This is the upper half of the gas-tight housing of a three-pole 10 kV switch. Datum: the rotor's axis at the middle pole. The lower half is bonded to yours at axis height.

Poles are 210 mm apart. The blades sweep 95 mm out; the rotor's body reaches ±316.5 mm, between 35 mm bearings, and is driven through the front one. Each pole has a copper contact, 40 x 6 mm, standing from 72 to 267 mm up, with its busbar bolt at 245. Three earth contacts of the same section, joined by a strip outside, enter from the left, 0 to 40 mm up, once the rotor is in; further in, their upper edge climbs from 40 mm up at 106 mm out to 62 mm up at 84 mm out. M8 bolts stand 138 mm to each side, at ±105 and ±315 mm along.

Fit a 14 mm filling valve in front and a 50 mm bursting disc behind. The SF6 is at 0.4 bar; the disc blows at 2.5. Insulation: 75 kV impulse. Quantity: 400 a year.

The shell must insulate 10 kV, hold gas and carry live copper through its wall. Cast epoxy does all three: it is poured round the busbar contacts, valve and disc holder, so none of them needs a gasket.

The bore is 220 mm, which leaves 15 mm beyond the blades. Walls are 12 mm. When the disc blows, the halves are pushed apart by 0.25 x 220 x 636 = 35 kN, or 4.4 kN for each of eight bolts, through a flange 22 mm thick.

Inside, ribs 20 mm high part the poles and lengthen the surface path between them by 40 mm. Outside, each contact rises in a 76 mm bushing with two sheds of 116 mm, which add 80 mm of path.

The earth contacts arrive late, so they get slots that open at the joint face. These are 6.3 mm wide at the top, for 0.15 mm of adhesive on each side, in thickened bosses.

With straight inner faces, the casting would shrink tight onto its core, which is drawn out through the joint face. So the inner faces of the end walls and both sides of the ribs have 1° of draft, which thickens them upward from the joint face by up to 1.9 mm a side. The rotor's body, 56 mm across, still has 1.0 mm of its 1.5 mm free at each end. At the valve and the disc the draft is 1.2 mm thick, which would close their inner mouths with epoxy: in each, a plug stands against the core and is drawn out from inside after casting, or the disc cannot blow at 2.5 bar. The earth slots have 0.5°, which widens them to 7.1 mm at the joint face; the adhesive is 0.55 mm thick there.

The part in build123d (millimetres):

```python
"""Upper switch shell."""

from build123d import *

def about(size, middle=0):
    return middle - size / 2, middle + size / 2


def row(count, pitch, middle=0):
    return [middle + (k - (count - 1) / 2) * pitch for k in range(count)]


def grid(first, second):
    return [(a, b) for a in first for b in second]


SWITCH_POLES = row(3, 210)
SHELL_D = 244
SHELL_WALL = 12
SHELL_LONG = 660
SHELL_FLANGE = 22
SHELL_WIDE = 304
SHELL_BOLTS = grid(about(276), (-315, -105, 105, 315))
SHELL_RIB = (10, 20)
CONTACT = 40
CONTACT_T = 6
EARTH_BACK, EARTH_SEAT = [(-84, 62), (-106, CONTACT)], (30, 52)  # upper edge of an earth contact; the shell's boss round it, wide and high
FILLING_AT = (0, 70)
ROTOR_BUSH = (35, 12)
BURST_AT = (0, 68)
BURST_D = 50
BOND_GAP = 0.15
DRAFT, SLOT_DRAFT = 0.0175, 0.0087  # slopes of 1 and 0.5 degrees
SLOT_TOP = 46  # where an earth slot's upper edge meets the bore
CUT = Mode.SUBTRACT


def push(sketch, axis, span, mode=Mode.ADD, at=Location()):
    """Extrudes a sketch over a span."""
    plane = {"X": Plane.YZ.offset(min(span)), "Y": Plane.XZ.offset(-max(span)), "Z": Plane.XY.offset(min(span))}[axis]
    plane = Plane(at * plane.location)
    extrude(plane * sketch, amount=abs(span[1] - span[0]), dir=plane.z_dir, mode=mode)


def block(x, y, z, mode=Mode.ADD):
    with Locations(tuple(sum(span) / 2 for span in (x, y, z))):
        Box(*(abs(b - a) for a, b in (x, y, z)), mode=mode)


def rod(d, axis, span, spots=((0, 0),), mode=Mode.ADD):
    with BuildSketch() as sketch:
        with Locations(*spots):
            Circle(d / 2)
    push(sketch.sketch, axis, span, mode)


def drill(d, axis, span, spots=((0, 0),)):
    rod(d, axis, span, spots, CUT)


def pad(size, axis, span, spots=((0, 0),), radius=0, turn=0, mode=Mode.ADD):
    with BuildSketch() as sketch:
        with Locations(*spots):
            if radius * 2 == min(size):
                SlotOverall(max(size), min(size), rotation=turn + 90 * (size[1] > size[0]))
            elif radius:
                RectangleRounded(*size, radius, rotation=turn)
            else:
                Rectangle(*size, rotation=turn)
    push(sketch.sketch, axis, span, mode)


def window(size, axis, span, spots=((0, 0),), radius=0, turn=0):
    pad(size, axis, span, spots, radius, turn, CUT)


def prism(points, axis, span, mode=Mode.ADD, radius=0, at=Location()):
    with BuildSketch() as sketch:
        Polygon(*points, align=None)
        if radius:
            fillet(sketch.vertices(), radius)
    push(sketch.sketch, axis, span, mode, at)


def lean(span, slope, level=0):
    """Trims a core to a span along y, true at one level; its ends lean together upward, so that it draws out below."""
    (low, high), reach = span, SHELL_D * slope
    bottom, top = level - SHELL_D, level + SHELL_D
    prism([(low - SHELL_LONG, bottom), (low - reach, bottom), (low + reach, top), (low - SHELL_LONG, top)], "X", about(3 * SHELL_D), CUT)
    prism([(high + reach, bottom), (high + SHELL_LONG, bottom), (high + SHELL_LONG, top), (high - reach, top)], "X", about(3 * SHELL_D), CUT)


upper = True

with BuildPart() as p:
    rod(SHELL_D, "Y", about(SHELL_LONG))
    block(about(SHELL_D), about(SHELL_LONG), (-SHELL_D, 0), CUT)
    pad((SHELL_WIDE, SHELL_LONG + 30), "Z", (0, SHELL_FLANGE), radius=12)
    if upper:
        pad(EARTH_SEAT, "X", (-SHELL_WIDE / 2, 0), grid(SWITCH_POLES, [EARTH_SEAT[1] / 2]))
    poles = grid([0], SWITCH_POLES)
    rod(76, "Z", (60, 205), poles)
    for z in (150, 180):
        rod(116, "Z", about(10, z), poles)
    drill(SHELL_D - 2 * SHELL_WALL - 2 * SHELL_RIB[1], "Y", about(2 * SWITCH_POLES[2]))
    near, far = about(SHELL_RIB[0], SWITCH_POLES[2] / 2)
    for span in ((SHELL_WALL - SHELL_LONG / 2, -far), (-near, near), (far, SHELL_LONG / 2 - SHELL_WALL)):  # ribs part the poles
        with BuildPart(mode=Mode.PRIVATE) as core:
            rod(SHELL_D - 2 * SHELL_WALL, "Y", about(SHELL_LONG))
            lean(span, DRAFT)
        add(core.part, mode=CUT)
    drill(ROTOR_BUSH[0] + 0.1, "Y", (-SHELL_LONG, SHELL_LONG / 2 + 4))
    window((CONTACT, CONTACT_T), "Z", (0, 205), poles)
    drill(9, "Z", (0, SHELL_FLANGE), SHELL_BOLTS)
    if upper:
        slot = [(-SHELL_D, -CONTACT), (EARTH_BACK[0][0], -CONTACT), *EARTH_BACK, (-SHELL_D, CONTACT)]
        for y in SWITCH_POLES:
            with BuildPart(mode=Mode.PRIVATE) as core:
                prism(slot, "Y", about(SHELL_LONG), radius=4)
                lean(about(CONTACT_T + 2 * BOND_GAP, y), SLOT_DRAFT, SLOT_TOP)
            add(core.part, mode=CUT)
        drill(14, "Y", (-SHELL_LONG, 0), [FILLING_AT])
        drill(BURST_D, "Y", (SHELL_LONG / 2 - 2 * SHELL_WALL, SHELL_LONG), [BURST_AT])  # like the valve's hole, kept open through the draft by a plug

result = p.part
```
